- Carries a robot's 150 mm drive wheel and brings it the gearbox's torque. Positions run along the axis, outward positive, from the outer face of the wheel's arm.
- Two 6005 bearings (25 × 47 × 12): −5 to 7 and 17 to 29 mm, with a spacer between their inner rings. Their housing, 58 mm across, stands still and ends at 33 mm.
- Gearbox: hollow output, bore 20, from −82 to −10 mm, with a keyway for a 6 × 6 key. It must float a little, so that it carries no wheel load.
- Wheel: its disc seats at 41 mm, centred in a 24 mm bore, held by eight M5 screws on a 44 mm circle. Its outer face lies at 47.5 mm; the axle may not stand beyond it.
- Loads: 1.1 kN at 25 mm, 670 N sideways at the tyre's tread, torque 45 N m at peak.
- The robot's frame begins at −87 mm.
- 600 a year, indoors.

The 20 mm gearbox bore sets the thinnest driven section: 45 N m twists it to 29 MPa, more at the keyway. The side force bends the 25 mm section with 670 N × 75 mm = 50 N m, or 33 MPa. 42CrMo4 leaves a wide margin for reversals and notches.

The axle is turned from bar, which keeps seats and wheel pilot in line. A 31 mm shoulder meets the outer bearing, and a circlip behind the inner one closes the stack. Towards the gearbox, a shoulder at −9.5 and a circlip face at −82.5 leave 0.5 mm of float at each end.

That float is endwise only. Across the axis the 19.98 mm shaft has 0.01 mm of room all round. The side force's 50 N m loads the bearings, 22 mm apart, with 2.3 kN each; they yield by about 0.025 mm, which would move the axle 0.05 mm at the bore's near end and 0.2 mm at its far end. A gearbox bolted to the arm would so carry wheel load, up to 50 N m / 69 mm = 0.73 kN, which the brief forbids. It has to hang on the axle and follow it. Its designer is asked for a torque arm to the wheel's arm, at least 70 mm long, for 0.3 mm free all round where the gearbox enters the arm's bore, and for 1 mm between its face and the arm, of which float takes 0.5 mm and tilt some 0.2 mm. The designers of the bearing housing and the wheel's arm are asked to screw the housing to the arm alone, with M6 × 16 in threads in the arm, so that no screw ends in the gearbox. Only with these changes is the brief met.

At peak torque the torque arm presses the gearbox on the axle with 45 N m / 70 mm = 0.64 kN. Even at the gearbox's middle, 37 mm from the shoulder, that bends the 20 mm section with only 24 N m, or 30 MPa. It adds at most 2 kN to the inner bearing's 2.3 kN; a 6005 bears 6.5 kN at rest.

The keyway is 36 mm long. The key's 30 mm straight length bears 4.5 kN on 75 mm² in the gearbox: 60 MPa.

A 56 mm flange, 7 mm thick, takes the wheel's eight M5 threads, so the wheel comes off without disturbing the bearings. A centre hole in the inner end serves the tailstock. In a plain 4 mm hole a 60° centre would bear only on the edge, so the hole has a 60° countersink, 6 mm wide. The centre's tip reaches 5.2 mm deep, and the hole 6.2 mm. The part is blackened.

The model, in OpenSCAD:

```openscad
// Axle.

$fn = 96;
eps = 0.01;

WHEEL_X = 245;
WHEEL_W = 45;
WEB_T = 6.5;
WHEEL_PCD = 44;
WHEEL_SCREWS = 8;
WHEEL_PILOT = 24;
ARM_T = 12;
HUB_X = 220;  // outer face of the rocker's arm
GEARBOX_W = 70;
BEARING_6005 = [25, 47, 12];
BEARING_GAP = 10;
BEARING_X = HUB_X - 5;
AXLE_END = 134.5;
AXLE_KEY = [6, 36, 172];
AXLE_FLOAT = 0.5;

BEARING_IN = BEARING_X - HUB_X;
BEARING_OUT = BEARING_IN + BEARING_6005[2] + BEARING_GAP;
AXLE_SHOULDER = BEARING_OUT + BEARING_6005[2];
WHEEL_OUT = WHEEL_X + WHEEL_W / 2 - HUB_X;
WEB_Z = WHEEL_OUT - WEB_T;
AXLE_GROOVE = [23.9, BEARING_IN - 1.3, BEARING_IN];
// the gearbox's output floats between circlip and shoulder
SLEEVE_END = -ARM_T - GEARBOX_W - AXLE_FLOAT;
SLEEVE_STOP = 2 - ARM_T + AXLE_FLOAT;
END_GROOVE = [19, SLEEVE_END - 1.3, SLEEVE_END];  // DIN 471
end = AXLE_END - HUB_X;
AXLE = [
    [0, end], [18.4, end], [19.98, end + 0.8],
    [19.98, SLEEVE_STOP], [24, SLEEVE_STOP], [25.01, SLEEVE_STOP + 0.5],
    [25.01, AXLE_SHOULDER], [31, AXLE_SHOULDER],
    [31, WEB_Z - 7], [55, WEB_Z - 7], [56, WEB_Z - 6.5],
    [56, WEB_Z - 0.5], [55, WEB_Z],
    [WHEEL_PILOT - 0.04, WEB_Z], [WHEEL_PILOT - 0.04, WHEEL_OUT - 1],
    [WHEEL_PILOT - 1, WHEEL_OUT - 0.5], [0, WHEEL_OUT - 0.5]
];
AXLE_KEYWAY = [AXLE_KEY[0] - 0.02, AXLE_KEY[1], AXLE_KEY[2] - HUB_X, 6.5];  // width P9, length, middle, floor
AXLE_CENTRE = [4, 5];  // the hole's diameter and depth
CENTRE_MOUTH = 6;      // how wide its countersink is

// A round piece, from the corners (diameter, z) of its half section.
module turned(profile) {
    rotate_extrude()
        polygon([for (p = profile) [p[0] / 2, p[1]]]);
}

module cut_groove(groove, mouth) {
    bottom = groove[0];
    z0 = groove[1];
    z1 = groove[2];
    turned([[bottom, z0], [mouth, z0], [mouth, z1], [bottom, z1]]);
}

// A keyway to DIN 6885 along z, open toward +x.
module keyway(width, length, at, floor_x) {
    translate([floor_x, 0, at])
        rotate([0, 90, 0])
            linear_extrude(width)
                hull()
                    for (s = [-1, 1])
                        translate([s * (length - width) / 2, 0])
                            circle(d = width);
}

// A blind hole up into the end, with the drill's point.
module centre_hole(d, depth) {
    turned([[0, end - eps], [d, end - eps], [d, end + depth], [0, end + depth + 0.3 * d]]);
}

// The 60 degree cone on which the centre seats.
module centre_seat() {
    tip = CENTRE_MOUTH / 2 / tan(30);
    turned([[0, end - eps], [CENTRE_MOUTH + 2 * eps * tan(30), end - eps], [0, end + tip]]);
}

module axle() {
    difference() {
        turned(AXLE);
        cut_groove(AXLE_GROOVE, 27);
        cut_groove(END_GROOVE, 22);
        keyway(AXLE_KEYWAY[0], AXLE_KEYWAY[1], AXLE_KEYWAY[2], AXLE_KEYWAY[3]);
        for (k = [0 : WHEEL_SCREWS - 1])
            rotate([0, 0, 360 * k / WHEEL_SCREWS])
                translate([WHEEL_PCD / 2, 0, WEB_Z - 8])
                    cylinder(d = 5, h = 9);  // M5
        centre_hole(AXLE_CENTRE[0], AXLE_CENTRE[1]);  // for the tailstock
        centre_seat();
    }
}

axle();
```
